Wheels, gears and brackets of a construction-kit robot are keyed to a short shaft that spans four 8 mm pitches, 32 mm in all, and must not stand out at either end. Its mates have cross-shaped holes for a shaft 4.8 mm over the tips with 1.8 mm arms, 0.02 to 0.04 mm under size; beams let it turn in round 4.9 mm holes. On a wheel it carries 0.11 N m of torque and 0.15 N m of bending. Elsewhere a bracket presses it with 21 N, 6 mm from the middle of the beam that holds it. Children push it in and pull it out by hand, many times. 1.1 million a year.

The mates fix the cross section, which leaves length, ends and material. The shaft is 31.8 mm long, so 0.1 mm is free at each end of its four pitches. Both ends have a 0.5 mm lead-in at 45°, to find the tight cross holes.

Acetal suits a shaft that turns dry in plastic holes and is pushed through tight ones. The section modulus is about 7 mm³, so the bracket bends it to 21 × 6/7 = 18 MPa and the wheel to 150/7 = 21 MPa. The wheel's torque gives roughly 110 × 1.8/14 = 14 MPa in shear. All are well within acetal's strength.

The tips of the arms are rounded on the 4.8 mm circle, so the shaft also runs in round holes. It is moulded lying down and gated at one end, which keeps the gate mark off the running faces.

The part in CadQuery (millimetres):

```python
"""Axle 4."""

import cadquery as cq

PITCH = 8
PLAY = 0.1  # at each end of a piece that fills whole pitches
AXLE, AXLE_ARM = 4.8, 1.8


def cross_shank(start, end):
    length = end - start
    plane = cq.Workplane("YZ", origin=(start, 0, 0))
    cross = (
        plane.rect(AXLE + 1, AXLE_ARM)
        .extrude(length)
        .union(plane.rect(AXLE_ARM, AXLE + 1).extrude(length))
    )
    bar = (
        plane.circle(AXLE / 2)
        .extrude(length)
        .faces("<X or >X")
        .edges()
        .chamfer(0.5)  # a lead-in at each end
        .rotate((0, 0, 0), (1, 0, 0), 45)  # the seam falls between the arms
    )
    return cross.intersect(bar)


pitches = 4

result = cross_shank(PLAY - pitches * PITCH / 2, pitches * PITCH / 2 - PLAY)
```
